A round, sealed control housing has to be held level above a steel tray on an underwater crawler. It weighs about 20 kg, and its centre of mass lies 130 from the face by which it is held. Allow three times its weight for jolts.

Datum is the housing's axis, which lies level, 292 above the tray. The end lid is 270 in diameter. Eight M8 screws on a 250 circle, evenly spaced astride the vertical, hold the lid and can hold the stand as well. Cable glands stand out of the lid as far as 99 from the axis and must stay reachable. The tray's flat top extends 120 to one side of the axis and 150 to the other; the stand stays on it for good. Six a year.

The housing can hang from the screws that its lid needs anyway, so the stand is a single upright plate and no clamp or cradle is wanted. It is laser-cut from 8 mm S355.

Its upper part is a ring of the lid's own 270 diameter, with eight 9 mm holes on the 250 circle. The window is 208 across, which leaves 5 round the outermost gland. Below the axis the sides run down to a foot 220 wide, inside the tray's narrower side by 10.

The housing overhangs, so the plate bends at its foot: 3 × 20 × 9.81 × 0.13 = 77 N m in a downward jolt. A jolt along the housing's axis bends it harder, as it acts 292 above the tray: 3 × 20 × 9.81 × 0.292 = 172 N m, to which the overhanging weight adds 26. On 220 × 8 these 198 N m give 84 MPa, low enough for S355 and for a fillet weld to the tray along both faces of the plate. At the ring, the bolted lid stiffens the narrow section.

CAD program (FreeCAD, mm):

```python
"""Pod stand."""

from math import cos, radians, sin
import FreeCAD as App
import Part
from FreeCAD import Vector

CLEAR = {3: 3.4, 4: 4.5, 6: 6.6, 8: 9, 10: 11, 12: 13.5, 16: 17.5, 20: 22}  # clearance holes for screws
main = 90
rail_z = 155
rail_top = rail_z + main / 2
cross_top = rail_top + main
tray_t = 8
tray_top = cross_top + tray_t
pod_z = 590
pod_d = 270
pod_circle = 250
pod_screws = 8
stand_t = 8


def polar(r, angle, centre=(0, 0)):
    return centre[0] + r * cos(radians(angle)), centre[1] + r * sin(radians(angle))


def circle_of(d, count, start=None):
    """A bolt circle; it straddles the axes unless a start angle is given."""
    start = 180 / count if start is None else start
    return [polar(d / 2, start + 360 * k / count) for k in range(count)]


def outline(points):
    """A polygon where its corners say."""
    return Part.Face(Part.makePolygon([Vector(x, y, 0) for x, y in [*points, points[0]]]))


plate = Part.makeCylinder(pod_d / 2, stand_t)
foot = outline([(-pod_d / 2, 0), (-110, tray_top - pod_z), (110, tray_top - pod_z), (pod_d / 2, 0)])
plate = plate.fuse(foot.extrude(Vector(0, 0, stand_t))).removeSplitter()

holes = [Part.makeCylinder(104, stand_t + 2, Vector(0, 0, -1))]
for x, y in circle_of(pod_circle, pod_screws):
    holes.append(Part.makeCylinder(CLEAR[8] / 2, stand_t + 2, Vector(x, y, -1)))
plate = plate.cut(Part.makeCompound(holes)).removeSplitter()

result = plate
Part.show(result)
```
